- Stops a prosthetic ankle from tipping toe-up, firmly but without a knock, at every push-off.
- Datum: the ankle pin's axis; x forward, z up.
- It stands in a pocket of the lower housing with its floor at z = -19. The upper housing's flat underside presses on it from z = -4.4 at rest.
- Room in plan: from x = 18 to x = 42.5, up to 29.5 mm wide, with rear corners of 5.5 mm radius, and within 13 mm of the point x = 29.5 at the rounded front.
- The lowest 1.5 mm of the pocket is a seat that centres the bumper. It is 1.1 mm smaller all round than this room.
- It must hold 140 N m about the pin within 4° of travel, for two million steps.
- It must touch the upper housing at rest.
- A second bumper, squeezed by 2.5 mm at rest, pushes the upper housing up 27.5 mm behind the pin, and so tips it down onto this one.
- A workshop must be able to lift it out by hand.
- Wet and grit, -10 to 40 °C. 600 a year.

The room puts the bumper's centre about 29 mm ahead of the pin, so 140 N m becomes 4.8 kN. At that distance 4° is only 2 mm of stroke. This asks for a hard, low pad: TPU of 95 Shore A.

The outline uses the room: 27.5 mm at its widest, cut off square behind with corners of 4.5 mm radius, and with a 12 mm nose radius in front. About 450 mm² bear the load at 11 MPa. I expect 15% of the height, 2.2 mm. At rest 0.2 mm of that is already taken up, so 2.0 mm is left: just the 4° allowed, with nothing in hand. That is at room temperature. At 40 °C TPU is softer by about a fifth, so the pad gives 2.2 / 0.8 = 2.8 mm, or 5° from rest: 95 Shore A misses the 4° there. The pad must be moulded in a harder TPU, about 55 Shore D. That is roughly half as stiff again and brings the 2.8 mm down to 1.8 mm, within the 4°. A test must confirm it at 40 °C, and at -10 °C that it still stops without a knock.

Rubber doesn't compress, it swells sideways. So the pad is a ring with a 7.8 mm wall, which can swell inward as well as outward. The core also gives an even wall to mould.

The free height of 14.8 mm is 0.2 mm more than the gap, so a new bumper touches at rest. Moulding tolerance and set can use that up; the rear bumper then tips the upper housing down until it touches again. Sides and core have 0.5° of draft, and a chamfer at the foot leads it into its seat, which is 0.1 mm tighter all round.

The part in FreeCAD (millimetres):

```python
"""Front bumper. Polyurethane, 95 Shore A, at its free height: a ring that swells both ways. The rated 140 N m should shorten it by 15%.

x runs forward from the ankle pin's axis; z = 0 is the bumper's foot, on the pocket's floor 19 below that axis.
"""

import math
import FreeCAD as App
import Part
from FreeCAD import Vector

LEAD_IN = 0.5
NOSE_X, NOSE_R = 45, 15.5
CHIN_Z = -4.4
PAD_PRELOAD = 0.2
PAD_WALL = 3.5
PAD_REAR_X, PAD_HALF, PAD_R, PAD_RING, PAD_CORE_R = 19, 15, 4.5, 7.8, 1.5
POCKET_Z = -19
DRAFT = 0.5


def sin(a):
    return math.sin(math.radians(a))


def cos(a):
    return math.cos(math.radians(a))


def tan(a):
    return math.tan(math.radians(a))


def pad_outline(grow=0.0, corner=None, z=0.0):
    """The front bumper from above: it follows the nose and is cut off square behind."""
    r = NOSE_R - PAD_WALL
    centre, reach = NOSE_X - NOSE_R, NOSE_X - NOSE_R - PAD_REAR_X
    angle = math.degrees(math.atan2(PAD_HALF, -reach) - math.acos(r / math.hypot(PAD_HALF, reach)))
    x, y = centre + (r + grow) * cos(angle), (r + grow) * sin(angle)
    rear = PAD_REAR_X - grow
    half = y + (x - rear) / tan(angle)

    # centre of the rounded rear corner, and the arc's end, middle and end
    corner = corner or PAD_R + grow
    cx, cy = rear + corner, half - corner / tan(angle / 2)
    middle = (180 + angle) / 2
    x1, y1 = cx + corner * cos(angle), cy + corner * sin(angle)
    x2, y2 = cx + corner * cos(middle), cy + corner * sin(middle)

    return Part.Wire([
        Part.LineSegment(Vector(x, y, z), Vector(x1, y1, z)).toShape(),
        Part.Arc(Vector(x1, y1, z), Vector(x2, y2, z), Vector(rear, cy, z)).toShape(),
        Part.LineSegment(Vector(rear, cy, z), Vector(rear, -cy, z)).toShape(),
        Part.Arc(Vector(rear, -cy, z), Vector(x2, -y2, z), Vector(x1, -y1, z)).toShape(),
        Part.LineSegment(Vector(x1, -y1, z), Vector(x, -y, z)).toShape(),
        Part.Arc(Vector(x, -y, z), Vector(centre + r + grow, 0, z), Vector(x, y, z)).toShape(),
    ])


PAD_H = CHIN_Z + PAD_PRELOAD - POCKET_Z


def pad_core():
    foot = pad_outline(-PAD_RING, PAD_CORE_R)
    top = pad_outline(-PAD_RING - PAD_H * tan(DRAFT), PAD_CORE_R, PAD_H)
    return Part.makeLoft([foot, top], True, True)


pad = Part.makeLoft([pad_outline(), pad_outline(-PAD_H * tan(DRAFT), z=PAD_H)], True, True)
pad = pad.makeFillet(0.5, [e for e in pad.Edges if e.CenterOfMass.z > PAD_H - 0.01])
pad = pad.makeChamfer(LEAD_IN, [e for e in pad.Edges if e.CenterOfMass.z < 0.01])
pad = pad.cut(pad_core())

result = pad
Part.show(result)
```
